Turning this knob by 95° frees a syringe pump's carriage from its screw. Users wear gloves and must see at a glance which way it stands.

- It sits on an upright steel shaft end, 4.94 mm across and 6.5 mm long, with a flat 0.5 mm deep. A shoulder at the bottom of the shaft end carries it, 0.1 mm above the carriage.
- It must come off for service and not slip on the shaft. A click holds either end position; about 50 N mm turns it out.
- A plate stands 16 mm from the shaft's axis, and fingers must pass between. Midway through the turn the shaft's flat faces straight away from the plate, and the grip points along the plate's normal.
- Height up to 18 mm above the shoulder.
- Splashes of salt solution, frequent wiping.
- 400 a year.

Fifty newton millimetres is little, so the knob can be small, and the plate wants it small. I turn it to 14 mm diameter, which leaves 9 mm to the plate, and 15 mm high.

A round knob doesn't show its position. Two scoops milled 9 mm deep leave a blade 6 mm thick; it gives gloved fingers a grip and points along the shaft's angle. An engraved line on one half of its top tells one end from the other. Left black like the rest, it would hardly show, so it is filled with white two-part epoxy paint after anodising, and the surplus is wiped off the top before it hardens. This paint stands salt solution, and the groove, 0.5 mm deep, shelters it from the cloth. Across the 14 mm blade the fingers need only about 50 / 14 = 4 N.

The bore is 5 mm, reamed 7 mm deep, so the knob rests on the shoulder and not on the shaft's end. It reaches 1 mm into the blade, where the scoops' 3 mm radii keep at least 1.0 mm of metal around it. An M3 set screw in the round foot, under the line, bears on the flat.

The material is 6061-T6, anodised black.

CAD program (build123d, mm):

```python
"""Release knob. A pointer knob: two scoops leave a blade to grip, whose engraved line is drawn toward -Y. On the pump it points front left when the carriage is locked to its screw and rear left when it is free."""

from build123d import *

LEAD_IN = 0.3
RELEASE_D, RELEASE_H, RELEASE_R, RELEASE_BORE, RELEASE_SCREW = 14, 15, 2.5, 7, 3.5
BLADE_W, BLADE_H, BLADE_R, POINTER_DEPTH = 6, 9, 3, 0.5
TANG_D = 5
ON_Z = (Align.CENTER, Align.CENTER, Align.MIN)
BELOW_Z = (Align.CENTER, Align.CENTER, Align.MAX)


def facing(origin, normal):
    """A place on a face, for a hole that goes in against the normal."""
    return Plane(origin=origin, z_dir=normal).location


def drilled(places, d, depth, lead_in=0.0):
    """Blind or through holes in the piece being built, with a lead-in at the mouth."""
    with BuildPart(mode=Mode.PRIVATE) as cutter:
        Cylinder(d / 2, depth, align=BELOW_Z)
        if lead_in:
            Cone(d / 2, d / 2 + lead_in, lead_in, align=BELOW_Z)
    return [place * cutter.part for place in places]


with BuildPart() as knob:
    Cylinder(RELEASE_D / 2, RELEASE_H, align=ON_Z)
    fillet(edges().filter_by(GeomType.CIRCLE).sort_by(Axis.Z)[-1], RELEASE_R)
    with BuildSketch(Plane.XZ):
        with Locations(*[(s * (BLADE_W + RELEASE_D) / 2, RELEASE_H) for s in (-1, 1)]):
            RectangleRounded(RELEASE_D, 2 * BLADE_H, BLADE_R)
    extrude(amount=RELEASE_D, both=True, mode=Mode.SUBTRACT)
    with BuildSketch(Plane.XZ):
        Polygon((0, RELEASE_H - POINTER_DEPTH), (POINTER_DEPTH, RELEASE_H), (-POINTER_DEPTH, RELEASE_H), align=None)  # filled with white epoxy paint after anodising
    extrude(amount=RELEASE_D, mode=Mode.SUBTRACT)
    with Locations((0, 0, RELEASE_H)):
        Cone(0, POINTER_DEPTH, POINTER_DEPTH, align=BELOW_Z, mode=Mode.SUBTRACT)
    add(drilled([facing((0, 0, 0), (0, 0, -1))], TANG_D, RELEASE_BORE, LEAD_IN), mode=Mode.SUBTRACT)
    add(drilled([facing((0, -RELEASE_D / 2, RELEASE_SCREW), (0, -1, 0))], 3, RELEASE_D / 2), mode=Mode.SUBTRACT)

result = knob.part
```
